Four M5 button-head screws hold a plastic calf cuff, through a plastic link, to a metal bar in a powered knee brace. Each needs a part that lets the screw be fully tightened, with up to 6 kN, without the plastic creeping loose. From the bar's face to the top of a crushable ring the plastic is 17.5 mm thick, give or take 0.25 mm, with holes of 8.3 mm. The ring is 0.6 mm high and 12 to 14.6 mm across, and stands on the floor of a round recess 16.6 mm across. The screw's head is 9.5 mm across. The leg pulls at each screw with about 290 N and pushes sideways with about 50 N. That makes 160 a year.

Plastic under a tight screw creeps, so the clamping force must run from screw head to bar through metal. The part is a flanged sleeve, turned in one piece from 7075-T6 bar.

Its body is 8 mm outside and 5.5 mm inside. The chamfered tip is the weakest place, with 14.7 mm² of end face. At 6 kN that is 407 MPa, within this alloy's yield of 503 MPa; 6061, at about 276 MPa, would be crushed.

Below the rim the body is 17.2 mm long, 0.3 mm shorter than the plastic. As the screw goes home, the rim crushes the plastic ring by 0.3 mm, then the sleeve meets the bar. With the print's scatter the crush is 0.05 to 0.55 mm, so the cuff is always held without play, provided that the 17.2 mm is turned to within 0.03 mm either way. A general tolerance of 0.2 mm could leave the rim 0.15 mm clear of the ring.

The rim, 16 mm across and 2 mm thick, covers the whole ring and spreads the leg's pull. A 0.5 mm chamfer leads the sleeve through two printed parts.

CAD program (OpenSCAD, mm):

```openscad
// Shin cuff sleeve. Level 0 is the rim's underside, which meets the plastic ring; the body points down, toward the bar.

$fn = 96;

SPINE_LOW = 29.5;
SPINE_TOP = 34.5;
CLEARANCE_5 = 5.5;
SPINE_T = SPINE_TOP - SPINE_LOW;
LINK_UNDER = 13.5;
SHIN_FLANGE = 6.5;
CUFF_SLEEVE_D = 8;
BEAD_CRUSH = 0.3;
SHIN_RIM = [16, 2];  // diameter, thickness
CHAMFER = 0.5;

plastic = SHIN_FLANGE + LINK_UNDER - SPINE_T / 2;
bottom = BEAD_CRUSH - plastic;

// A turned piece's half section as [radius, level], with its chamfer: up the outside and down the inside.
module half_section() {
    polygon([
        [CUFF_SLEEVE_D / 2 - CHAMFER, bottom],
        [CUFF_SLEEVE_D / 2, bottom + CHAMFER],
        [CUFF_SLEEVE_D / 2, 0],
        [SHIN_RIM[0] / 2, 0],
        [SHIN_RIM[0] / 2, SHIN_RIM[1]],
        [CLEARANCE_5 / 2, SHIN_RIM[1]],
        [CLEARANCE_5 / 2, bottom]
    ]);
}

rotate_extrude() half_section();
```
